- Hand knob that sets the opening pressure of a pressure washer's unloader by squeezing a spring.
- Datum: top of a 24 mm steel washer lying on the spring. An M8 stem runs through it and ends 27 mm above.
- The knob turns on the stem by a standard M8 nut, 13 mm across flats and 6.8 mm high, standing on the washer.
- Spring: 23 mm outside, from 2 to 36 mm below the datum. Fingers should be kept off most of it. Below it is a 27 mm hexagon.
- Load: up to 365 N from the spring.
- Range: five turns up, 6.25 mm, until the knob meets a locknut whose underside is 15.5 mm above the datum. A 13 mm socket must reach that nut from above.
- The top opening takes a soft push-in cap with a 23.5 mm skirt, 5 mm long.
- Wet hands, outdoors. 3,000 a year.

A knob this shape, with a grip, a skirt and a socket well, is a moulding. Glass-filled nylon PA6-GF30 is stiff and stands weather.

Plastic threads would creep under 365 N, so the knob is moulded round the steel nut. The nut's face is flush with the hub and bears on the washer, so the spring's load stays in metal and the nylon carries only the turning torque. At the 283 N setting that is about 0.2 × 283 N × 8 mm = 0.45 N m.

A 2.5 mm web above the nut meets the locknut after five turns. The 21 mm well above it admits a socket, and its mouth opens to 23 mm to grip the cap.

The skirt reaches 28 mm below the datum and covers 26 of the spring's 34 mm. Outside, the knob is widest 22 mm from its lower end, where the mould parts; ten ribs run up from there and ten down. The skirt is up to 4.7 mm thick at that line, so sink marks are likely.

The model, in FreeCAD:

```python
"""Unloader knob.

Z points up from the knob's lower end, so the datum, the washer's top, is at Z = 28.
KNOB_Z and KNOB_NUT_Z are the heights of that end and of the datum in the unloader; only their difference counts here.
"""

import math

import FreeCAD as App
import Part
from FreeCAD import Vector

KNOB_Z = 57
KNOB_H = 81
KNOB_NUT_Z = 85
KNOB_WEB = 2.5
KNOB_RIBS = 10
CAP_SKIRT_D = 23


def polygon_face(corners):
    return Part.Face(Part.makePolygon(corners + corners[:1]))


def prism_y(points, half):
    """A profile of (x, z) extruded by half to each side of Y = 0."""
    return polygon_face([Vector(x, -half, z) for x, z in points]).extrude(Vector(0, 2 * half, 0))


def prism_x(points, length):
    """A profile of (y, z) extruded from X = 0 along X."""
    return polygon_face([Vector(0, y, z) for y, z in points]).extrude(Vector(length, 0, 0))


def flats(across, a, b, sides=6):
    r = across / 2 / math.cos(math.pi / sides)
    angles = [2 * math.pi * i / sides for i in range(sides)]
    return polygon_face([Vector(r * math.cos(t), r * math.sin(t), a) for t in angles]).extrude(Vector(0, 0, b - a))


def spun(points):
    """A profile of (radius, z) revolved about Z."""
    return polygon_face([Vector(r, 0, z) for r, z in points]).revolve(Vector(0, 0, 0), Vector(0, 0, 1), 360)


NUT_POCKET = (KNOB_NUT_Z - KNOB_Z, KNOB_NUT_Z - KNOB_Z + 6.8)
KNOB_WAIST, KNOB_SHOULDER = 22, 70

floor = NUT_POCKET[1] + KNOB_WEB
rib_sides = prism_x([(-1.7, KNOB_WAIST), (1.7, KNOB_WAIST), (0.9, KNOB_H), (-0.9, KNOB_H)], 30)
lower_rib = prism_y(
    [(21, KNOB_WAIST), (25.8, KNOB_WAIST), (25.75, KNOB_WAIST + 4), (25.3, 38), (23.7, 54), (20.4, KNOB_SHOULDER - 1), (19, KNOB_SHOULDER - 1)],
    2,
).common(rib_sides)
upper_rib = prism_y([(13, KNOB_SHOULDER), (19.5, KNOB_SHOULDER), (16, KNOB_H), (13, KNOB_H)], 2).common(rib_sides)
grip = prism_y([(19.8, 3), (21.3, 3), (24, 13), (24.8, KNOB_WAIST), (21, KNOB_WAIST)], 2).common(
    prism_x([(-1.2, 0), (1.2, 0), (1.6, KNOB_WAIST), (-1.6, KNOB_WAIST)], 30)
)
p = spun([(18.8, 0), (20.3, 0), (22.4, 11), (23.2, KNOB_WAIST), (22.8, 38), (21.8, 54), (20, KNOB_SHOULDER), (14.2, KNOB_SHOULDER + 1),
          (14, KNOB_H), (CAP_SKIRT_D / 2, KNOB_H), (CAP_SKIRT_D / 2, KNOB_H - 6), (10.5, floor), (4.3, floor), (4.3, NUT_POCKET[0]), (10, NUT_POCKET[0]),
          (10.2, NUT_POCKET[1]), (13, NUT_POCKET[1]), (13.7, KNOB_SHOULDER - 3), (17.8, KNOB_SHOULDER - 3)])
p = p.cut(flats(13, *NUT_POCKET))  # the M8 nut is moulded in
ribs = []
for i in range(KNOB_RIBS):
    angle = i * 360 / KNOB_RIBS
    ribs.append(lower_rib.rotated(Vector(0, 0, 0), Vector(0, 0, 1), angle))
    ribs.append(upper_rib.rotated(Vector(0, 0, 0), Vector(0, 0, 1), angle))
    ribs.append(grip.rotated(Vector(0, 0, 0), Vector(0, 0, 1), angle + 180 / KNOB_RIBS))

result = p.multiFuse(ribs).removeSplitter()
Part.show(result)
```
